- Holds an upright display shape, an empty winged body of about 8 kg, on the floor of a boat's bay.
- Datum: the shape's axis, where it meets the floor.
- Shape: flat foot 80 mm in diameter, to sit 8 mm above the floor; in it an upright bore of 34.6 mm, which runs through the solid base, 44 mm thick, and opens into the hollow body above.
- One M6 screw enters the shape from the side, 38 mm above the floor and 68° round from port toward aft. It must stop the shape lifting or turning.
- Floor: ASA, 12 mm thick, can be tapped, not reached from below.
- Load: 1 g sideways at 0.2 m height, 16 N·m.
- Salt, damp air.
- 10 a year.

A post in the bore and a flange under the foot do the whole job, and both are round, so the stand is turned from one 6061-T6 bar and anodised.

The post is 34 mm in diameter, 0.3 mm clear all round, and 55 mm long with a chamfered top for entry. It stands 11 mm out of the bore's open top, so the foot rests on the flange alone. Under 16 N·m it sees at most 16,000 / 2,700 = 6 MPa, even across the screw's hole.

The flange is 8 mm thick, which sets the foot at its height, and 78 mm wide, so it stays hidden under the 80 mm foot. Three countersunk M6 holes on a 57 mm circle fix it from above. Their heads lie below the surface, so the foot sits flat.

A tapped M6 hole runs right across the post, 38 mm above the floor and at the given angle. One screw then locks the shape both in height and in heading.

The model, in build123d:

```python
"""Drone stand."""

import math
from build123d import *

FLOOR = 690
DRONE_AT = (0, 1150)
DRONE_TURN = 3
STAND, STAND_FLANGE, STAND_SCREWS = (34, 55), (78, 8), 57
STAND_LOCK_ANGLE = 65
STAND_LOCK_Z = FLOOR + 38


def drill(holes):
    """Cuts holes (place, direction into the piece, diameter, depth) from the part that is being built."""
    add([Solid.make_cylinder(d / 2, depth + 3, Plane(Vector(at) - Vector(way) * 3, z_dir=way)) for at, way, d, depth in holes], mode=Mode.SUBTRACT)


def seated(at, normal):
    """The place of a part whose z axis stands along that normal."""
    return Location(Plane(at, z_dir=normal))


def countersink(holes):
    """Through holes (place, direction, screw, depth) for ISO 10642 heads that lie just under the face."""
    tools = []
    for at, way, d, depth in holes:
        r, top = CLEAR[d] / 2, 1.12 * d + SUNK
        tools.append(seated(at, way) * Rot(0, 0, 35) * revolved([(0, -2), (top + 2, -2), (r, top - r), (r, depth + 2), (0, depth + 2)]))
    add(tools, mode=Mode.SUBTRACT)


SUNK = 0.2


def circle(d, count, start=45):
    return [(d / 2 * math.cos(a), d / 2 * math.sin(a)) for a in (math.radians(start + 360 * k / count) for k in range(count))]


def revolved(profile):
    """The solid of these points (radius, z), turned about z."""
    return Solid.revolve(Face(Wire.make_polygon([(r, 0, z) for r, z in profile])), 360, Axis.Z)


CLEAR = {3: 3.4, 4: 4.5, 5: 5.5, 6: 6.6, 8: 9, 10: 11, 12: 13.5}


def stand_screws():
    return [(DRONE_AT[0] + x, DRONE_AT[1] + y) for x, y in circle(STAND_SCREWS, 3, 90)]


STAND_LOCK = Vector(*circle(2, 1, STAND_LOCK_ANGLE)[0])

(r, high), (flange, t) = (STAND[0] / 2, STAND[1]), (STAND_FLANGE[0] / 2, STAND_FLANGE[1])
with BuildPart() as stand:
    add(revolved([(0, 0), (flange, 0), (flange, t), (r, t), (r, t + high - 1.5), (r - 1.5, t + high), (0, t + high)]))
    countersink([((x - DRONE_AT[0], y - DRONE_AT[1], t), (0, 0, -1), 6, t) for x, y in stand_screws()])
    out = STAND_LOCK.rotate(Axis.Z, DRONE_TURN)
    drill([(out * r + Vector(0, 0, STAND_LOCK_Z - FLOOR), -out, 6, 2 * r + 1)])

result = stand.part
```
